A motor's rear ball bearing has a speed sensor built onto its back. Two of these parts, alike, clamp its outer ring in the end shield.

- The outer ring is 62 mm across. Its face stands 0.3 mm proud of the floor of a recess 92 mm wide and 8.3 mm deep.
- The sensor's body, 58 mm across, rises from that face. A lead outlet 10 mm wide reaches out from it to a 36 mm radius.
- Four M4 threads lie in the floor on a 76 mm circle, at 45° and 135° to either side of the outlet.
- Nothing may stand out of the recess, because a brake plate covers it.
- The outer ring must not move along the axis, and the sensor must not turn and tear its lead.
- 800 a year.

Only a narrow rim of the outer ring is free, between the sensor's 29 mm radius and the ring's own 31 mm. Each plate is therefore half of a flat ring, 29.2 mm in inner radius and 45.8 mm in outer, which fills the recess with 0.2 mm of play.

The straight ends stop 5.2 mm short of the centre line. The two plates thus pass the 10 mm outlet with 0.2 mm on each side, and keep the sensor from turning without another part.

The bearing's face is 0.3 mm proud, so the plates meet it before the floor. At 2.5 N m an M4 screw pulls with about 3000 N, and sheet of about 3 mm isn't stiff enough to stay off the floor: it bends until its outer edge rests there. The screw stands midway between that edge and the ring's rim, so up to half of its pull still clamps the ring. With a 4 mm screw head on top the sheet stays inside the recess.

A flat part with two holes and rounded corners comes straight off the laser. DC01 is enough, zinc plated.

CAD program (OpenSCAD, mm):

```openscad
// Bearing plate.
//
// The origin is on the bearing's axis. X runs through the plate's middle, square to the sensor's outlet, which lies along Y.

$fn = 192;

CLEAR_4 = 4.5;
SENSOR_R = 29;
OUTLET_W = 10;
RECESS_R = 46;
RETAINER_T = 3.04;
RETAINER_PLAY = 0.2;
RETAINER_BOLT_R = 38;
RETAINER_BOLT = 45;

// Places on a circle.
module around(radius, angles) {
    for (a = angles)
        rotate(a) translate([radius, 0]) children();
}

module outline() {
    difference() {
        offset(r = 1) offset(delta = -1)
            intersection() {
                difference() {
                    circle(RECESS_R - RETAINER_PLAY);
                    circle(SENSOR_R + RETAINER_PLAY);
                }
                translate([OUTLET_W / 2 + RETAINER_PLAY, -RECESS_R])
                    square([RECESS_R, 2 * RECESS_R]);
            }
        around(RETAINER_BOLT_R, [-RETAINER_BOLT, RETAINER_BOLT])
            circle(d = CLEAR_4);
    }
}

module plate() {
    linear_extrude(RETAINER_T) outline();
}

plate();
```
